The lid closes a flat diesel tank inside a generator's skid. Datum: middle of the tank, x across, y along.

- Trough below: 1,010 wide outside, 2,480 long, 3 mm walls; end plates at y ±1,232.
- Three cross ribs touch the lid at y = -820, 0 and 820. They are 60 wide, 1,004 long and tied to the floor. The lid must be fixed to them, but nobody can reach inside once it is on.
- Filler neck, 76 outside and 66 bore, at (440, -680).
- Cleaning hatch ring, 200 outside and 130 bore, at (-300, -620).
- Four G1/2 bosses, 40 across, at (390, -570), (350, -110), (-450, -420) and (-450, -600); tubes of 12 mm pass through them.
- Fuel can stand 260 mm up the neck: 2.2 kPa.
- Fuel-tight; 400 a year.

The lid has to seal all round and hold down on ribs that can only be reached from above. It is one flat sheet of S235, cut by laser, so every opening comes in the same pass and nothing is folded.

At 1,020 x 2,480 it overhangs the trough by 5 mm at each side, which gives the fillet weld a ledge. Over each rib lie eight slots of 40 x 12 with round ends, 24 in all. They are filled with weld from outside, and so join lid and rib and close again.

Between ribs 820 apart, 2.2 kPa bend a 3 mm sheet to 0.0022 x 820² / 12 / 1.5 = 82 MPa, so 3 mm will do.

The neck and hatch openings match their bores, 66 and 130. The four boss holes are 24, wider than the G1/2 thread, and leave 8 mm of boss resting on the lid all round.

CAD program (CadQuery, mm):

```python
"""Tank lid."""

import cadquery as cq

TANK_HALF = 505
TANK_END = 1240
TANK_T = 3
TANK_BAY = 410
PLUG_WELD, PLUG_WELDS = (40, 12), [((k - 3.5) * 120, bay * TANK_BAY) for k in range(8) for bay in (-2, 0, 2)]  # slots through which the lid is welded tight to its ribs
FILLER = (440, -680)
FILLER_BORE = 66
PICK_UP, RETURN, VENT, SENDER = (390, -570), (350, -110), (-450, -420), (-450, -600)
HATCH = (-300, -620)
HATCH_BORE = 130


def make_tank_lid():
    return (
        cq.Workplane("XY")
        .box(2 * TANK_HALF + 10, 2 * TANK_END, TANK_T, centered=(True, True, False))
        .edges("|Z")
        .fillet(5)
        .faces(">Z")
        .workplane(origin=(0, 0, 0))
        .tag("top")
        .pushPoints([FILLER])
        .hole(FILLER_BORE)
        .workplaneFromTagged("top")
        .pushPoints([HATCH])
        .hole(HATCH_BORE)
        .workplaneFromTagged("top")
        .pushPoints(PLUG_WELDS)
        .slot2D(*PLUG_WELD)
        .cutThruAll()
        .workplaneFromTagged("top")
        .pushPoints([PICK_UP, RETURN, VENT, SENDER])
        .hole(24)
    )


result = make_tank_lid()
```
